- Datum: the thrust face that the gear stands on, on the gear's axis, z up.
- Job: first wheel of a servo's reduction, driven by a motor pinion with 11 teeth, module 0.3, 20 degrees, shift +0.3. Its axis is 9.3 mm away and it spans z -0.7 to 1.3.
- Reduction about 4.6 to 1.
- The two axes are bored from opposite sides, so 0.06 mm of backlash is wanted. The pinion's teeth are already thinned by 0.01.
- It is fixed on a hardened pinion with the same tooth data, whose tips are turned down to 3.5 mm from z 0 to a shoulder at z 0.9.
- Room: radius 8; deck at z -0.4, the output gear at z 1.4, another wheel at z 1.6.
- 13 N at the teeth and 0.10 N m at stall; up to 5,900 rpm, greased.
- Make 5,000 a year.

The ratio gives 51 teeth, and a shift of -0.3 cancels the pinion's, so the gears mesh at exactly 9.3 mm. The tips are 15.72 mm across, 0.14 inside the allowed radius. The teeth are thinned by 0.05, which makes up the backlash.

The wheel is a thin disc: 0.7 mm at the teeth, enough for 13 N, and 0.8 mm in the web. It lies from z 0.1 to 0.9, so only the pinion's end touches the thrust face, and the nearest gear above, the output gear, is 0.5 mm away.

The middle is a broached hole with 11 tooth-shaped slots, 3.48 mm across. The pinion's 3.5 mm tips press in 0.02 tight and centre the wheel, while the flanks carry the torque, so no key is needed in so thin a web. It is turned, hobbed and broached in 16MnCr5, then case-hardened against wear.

CAD program (build123d, mm):

```python
"""First wheel. Its underside is on z = 0 here, which is z 0.1 from the brief's datum."""

import math
from typing import NamedTuple
from build123d import *

class Gear(NamedTuple):
    module: float
    teeth: int
    shift: float
    backlash: float = 0.01  # taken off each tooth

    @property
    def tip_d(self):
        return self.module * (self.teeth + 2 + 2 * self.shift)

    @property
    def root_d(self):
        return self.module * (self.teeth - 2.5 + 2 * self.shift)


FIRST_WHEEL = Gear(0.3, 51, -0.3, backlash=0.05)  # the motor pinion's module; the shift cancels the pinion's
FIRST_PINION = Gear(0.3, 11, 0.3)
PRESSURE_ANGLE = 20
EDGE = 0.1  # broken edges
STUB_D = 3.5
STUB_PRESS = 0.02
FIRST_H = 0.7
FIRST_WEB_D, FIRST_WEB_H = 14, 0.8


def polar(radius, degrees):
    return radius * math.cos(math.radians(degrees)), radius * math.sin(math.radians(degrees))


def half_tooth(gear, radius):
    """Half the angle, in degrees, that an involute tooth fills at this radius."""
    alpha = math.radians(PRESSURE_ANGLE)
    pitch_r = gear.module * gear.teeth / 2
    thickness = gear.module * (math.pi / 2 + 2 * gear.shift * math.tan(alpha)) - gear.backlash
    here = math.acos(min(1, pitch_r * math.cos(alpha) / radius))
    return math.degrees(thickness / (2 * pitch_r) + math.tan(alpha) - alpha - math.tan(here) + here)


def tooth_gaps(gear):
    """The gaps that the hob cuts; one tooth stands on +X."""
    pitch = 360 / gear.teeth
    foot, top = gear.root_d / 2 + 0.2 * gear.module, gear.tip_d / 2 + 0.05 * gear.module
    radii = [foot + (top - foot) * k / 5 for k in range(6)]
    near = [polar(r, half_tooth(gear, r)) for r in radii]
    far = [polar(r, pitch - half_tooth(gear, r)) for r in radii]
    with BuildSketch() as gap:
        with BuildLine():
            Spline(near)
            Polyline(near[-1], polar(top + gear.module, pitch / 2), far[-1])
            Spline(far)
            ThreePointArc(near[0], polar(gear.root_d / 2, pitch / 2), far[0])
        make_face()
    with BuildSketch() as gaps:
        with PolarLocations(0, gear.teeth):
            add(gap.sketch)
    return gaps.sketch


def socket_pilot(pinion):
    return round(pinion.root_d + 0.2, 1)


def socket_outline(pinion, stub_d, mark_d=None):
    """Corners of the broached hole that grips a pinion's turned-down teeth by their tips; the flanks fit size on size, and key it."""
    inner, outer = socket_pilot(pinion) / 2 + 0.02, (stub_d - STUB_PRESS) / 2
    flank = [(r, half_tooth(pinion, r)) for r in (inner + (outer - inner) * k / 4 for k in range(5))]
    crown = [(outer, 3.5)] + ([(mark_d / 2, 2)] if mark_d else [])
    tooth = [(r, -a) for r, a in flank + crown] + (flank + crown)[::-1]
    return [polar(r, a + k * 360 / pinion.teeth) for k in range(pinion.teeth) for r, a in tooth]


def socket(pinion, stub_d, mark_d=None):
    with BuildSketch() as hole:
        Polygon(*socket_outline(pinion, stub_d, mark_d), align=None)
    return hole.sketch


def section(*corners):
    """Half section of a round piece, from (diameter, height) corners."""
    with BuildSketch(Plane.XZ) as half:
        Polygon(*[(d / 2, z) for d, z in corners], align=None)
    return half.sketch


with BuildPart() as wheel:
    revolve(section((0, 0), (FIRST_WHEEL.tip_d, 0), (FIRST_WHEEL.tip_d, FIRST_H), (FIRST_WEB_D + 2 * EDGE, FIRST_H),
                    (FIRST_WEB_D, FIRST_WEB_H), (0, FIRST_WEB_H)), Axis.Z)
    extrude(tooth_gaps(FIRST_WHEEL), amount=FIRST_WEB_H, mode=Mode.SUBTRACT)
    extrude(socket(FIRST_PINION, STUB_D), amount=FIRST_WEB_H, mode=Mode.SUBTRACT)

result = wheel.part
```
